A control cabinet hangs on the side wall of a mobile platform. Design its body: back, top, bottom and door frame. Separate end walls and two doors close it.

Datum: the chassis wall, the cabinet's middle, heights from the floor.

- Four M8 bolts at ±520, 125 and 400 high, hold body and panel to the wall.
- The mounting panel, 1,100 x 320, is centred 262 high and goes in from the front. Devices and leads reach 211 out.
- Cables enter through a 220 x 130 window, corners R30, centred 205 high.
- A centre strip behind the doors takes four M4 screws at ±12, 88 and 437 high.
- An antenna on top needs a 20.5 hole at -240, 155 out.
- Room: 850 to each side, 265 out including 30 for doors and lock, and 75 to 450 high.
- Indoors, dusty; 12 a year.

At 12 a year there is no case for a pressed box, so I fold one 2 mm DC01 blank into a C with four bends. That makes back, top, bottom and both front lips in one piece, with no seam along the top where dust and drips land. The ends stay open for the separate walls.

The body is 1,156 long and 375 high, which leaves 28 mm beside the panel at each end. It is 235 deep: the leads reach 211, and the doors and lock keep their 30.

The lips are 20 high. They stiffen the long front edges and take the centre strip's screws in 4.5 mm holes. Between them there are 335 mm, so the 320 panel goes straight in. The back has 9 mm holes for the M8 bolts and the cable window. All openings are cut in the flat blank.

The model, in CadQuery:

```python
"""Cabinet shell. The chassis wall lies on y = -1055, and the cabinet stands out from it toward -Y."""

import cadquery as cq

HALF_WIDTH = 1055
WINDOW_R = 30
CABINET_W, CABINET_Z, CABINET_Y, CABINET_T, CABINET_R, CABINET_LIP = 1160, (75, 450), -1310, 2, 2, 20
DOOR_DEEP, DOOR_GAP = 18, 2
CABINET_FRONT = CABINET_Y + DOOR_DEEP + DOOR_GAP
CABINET_MID, CABINET_H = sum(CABINET_Z) / 2, CABINET_Z[1] - CABINET_Z[0]
CABINET_BOLTS = [(x, z) for x in (-520, 520) for z in (125, 400)]
ENTRY, ENTRY_Z = (220, 130), 205
MULLION_SCREWS = (24, CABINET_H - 26)
ANTENNA_AT = (-240, -1210)
ANTENNA_HOLE = 20.5
CLEAR = {3: 3.4, 4: 4.5, 5: 5.5, 6: 6.6, 8: 9, 10: 11, 12: 13.5}

high, back = CABINET_Z[1], -HALF_WIDTH
front_plane = cq.Workplane("XZ", origin=(0, CABINET_FRONT, CABINET_MID))
back_plane = cq.Workplane("XZ", origin=(0, back, 0))
top_plane = cq.Workplane("XY", origin=(*ANTENNA_AT, high))

# The folded sheet, open at both ends and at the front between the lips
shell = (
    cq.Workplane("XY", origin=(0, (CABINET_FRONT + back) / 2, CABINET_MID))
    .box(CABINET_W - 2 * CABINET_T, back - CABINET_FRONT, CABINET_H)
    .edges("|X")
    .fillet(CABINET_R + CABINET_T)
    .faces("<X or >X")
    .shell(-CABINET_T)
    .copyWorkplane(front_plane)
    .rect(CABINET_W, CABINET_H - 2 * CABINET_LIP)
    .cutBlind(-CABINET_T)
)

# Cable entry and bolts in the back
entry = (
    cq.Workplane("XZ", origin=(0, back, ENTRY_Z))
    .rect(*ENTRY)
    .extrude(CABINET_T)
    .edges("|Y")
    .fillet(WINDOW_R)
)
shell = (
    shell.cut(entry)
    .copyWorkplane(back_plane)
    .pushPoints(CABINET_BOLTS)
    .circle(CLEAR[8] / 2)
    .cutBlind(CABINET_T)
)

# Antenna hole in the top, mullion screws in the lips
shell = (
    shell.copyWorkplane(top_plane)
    .circle(ANTENNA_HOLE / 2)
    .cutBlind(-CABINET_T)
    .copyWorkplane(front_plane)
    .rarray(*MULLION_SCREWS, 2, 2)
    .circle(CLEAR[4] / 2)
    .cutBlind(-CABINET_T)
)

result = shell
```
